- Carries a motor inverter in an underwater vehicle's stern and leads its 320 W of loss to the hull, which the sea cools.
- Below: a flat milled pad inside the cast pressure hull, 200 long and at least 180 wide. The hull may not be drilled.
- Above: the inverter's flat base, 162 × 190. Its feet are 4 thick and take M6 × 10 screws at ±73 across and ±85 along, from the middle.
- The inverter must come off for service; the plate may stay.
- Dry air inside. The inverter weighs 3.5 kg.
- Six a year.

The inverter needs threads, and the pressure hull may not have any. So a plate is bonded to the pad with heat-conducting epoxy and takes the screws instead.

I cut it from 5052 sheet, 166 × 190, which covers the whole base. The thickness follows from the screws: M6 × 10 through a 4 mm foot reaches 6 mm in, and 8 mm of plate keeps the tips 2 mm off the bond. The holes run right through, though, so wet epoxy can rise into their threads, and more than 2 mm of it would stop the inverter's screws. Waxed M6 × 8 set screws therefore fill them, flush with the underside, while the plate is bedded, and come out once the epoxy has cured.

The heat hardly notices it. 320 W over 0.0315 m² is 10 kW/m², and 8 mm of aluminium at about 138 W/m K costs 0.6 K. A bond 0.3 mm thick, at 1 W/m K, costs 3 K, so a flat pad and a thin film matter more than the plate's alloy.

The joint under the inverter matters most. Left dry, a gap of 0.1 mm costs 39 K, since air conducts only 0.026 W/m K. So the inverter's base goes on with a thin coat of heat-conducting paste: 0.1 mm of it, at 1 W/m K, costs 1 K, and the inverter still comes off.

The model, in CadQuery:

```python
"""Cold plate. Bedded on the hull's pad in epoxy that conducts heat.
Waxed M6 x 8 set screws fill its holes, flush with the underside, until the epoxy has cured.
The inverter's base goes on with a thin coat of heat-conducting paste."""

import cadquery as cq

COLD_SIZE = (166, 190)
COLD_T = 8
CASES = {  # width between the lugs, length, height
    "Inverter": (130, 190, 90)}
LUG = 16


def lug_holes(name):
    width, length, _ = CASES[name]
    return [(i * (width + LUG) / 2, j * (length / 2 - 10)) for i in (-1, 1) for j in (-1, 1)]


result = (
    cq.Workplane("XY")
    .box(*COLD_SIZE, COLD_T, centered=(True, True, False))
    .translate((0, 0, -COLD_T))
    .edges("|Z")
    .fillet(4)
    .cut(cq.Workplane("XY").pushPoints(lug_holes("Inverter")).circle(6 / 2).extrude(-COLD_T))
)
```
